- Job: pass a locknut's clamping force to the inner rings of a bearing pair on a ball screw, and give a shaft seal its running surface.
- Datum: the rear face of the rear inner ring. The locknut's face lies 10 mm behind it.
- The journal is 15 mm in diameter. The inner ring's face is about 21.6 mm across.
- The seal is made for a 20 mm shaft. Its lip runs 6 mm behind the datum.
- The seal is already in place when this part goes on from the rear, so the part enters the lip from its back.
- Speed 3,000 rpm; thrust up to 3,002 N on top of the clamping force.
- Grease on one side, dust on the other.
- 400 a year.

A part that comes from the back moves the way the lip points, so it spreads the lip and doesn't fold it. But the free lip is a little smaller than its 20 mm shaft, and a square edge would catch and nick it. The leading end therefore tapers at 20 degrees, 1 mm a side over 2.7 mm, and starts at 18 mm. The taper ends well before the lip's track at 6 mm.

The lip rubs at pi x 20 mm x 50 turns/s = 3.1 m/s, with dust about. A soft surface would wear a groove, so the spacer is 42CrMo4, turned with an allowance, hardened, then ground on bore, outside and both faces. Ground faces also keep the locknut from tilting the bearings.

The bore is 15.02 mm, to slide onto the journal. The tapered end leaves a ring face from 15.6 to 18 mm, about 63 mm². Peak thrust alone puts 48 MPa on it, which is low for this steel.

The part in CadQuery (millimetres):

```python
"""Spacer 75."""

import math
import cadquery as cq

SMALL_EDGE = 0.3
SEAL_LEAD_IN = 1
SEAL_RAMP = SEAL_LEAD_IN / math.tan(math.radians(20))

journal = 15  # the journal lies under the raceways' root of 17
spacer, spacer_length = 20, 10

# Its tapered end goes in first, from the shaft seal's back
bore = journal + 0.02
inner, outer = bore / 2, spacer / 2

result = (
    cq.Workplane("XZ")
    .polyline([
        (inner + SMALL_EDGE, 0),
        (outer - SEAL_LEAD_IN, 0),
        (outer, SEAL_RAMP),
        (outer, spacer_length - SMALL_EDGE),
        (outer - SMALL_EDGE, spacer_length),
        (inner + SMALL_EDGE, spacer_length),
        (inner, spacer_length - SMALL_EDGE),
        (inner, SMALL_EDGE),
    ])
    .close()
    .revolve(360, (0, 0, 0), (0, 1, 0))
)
```
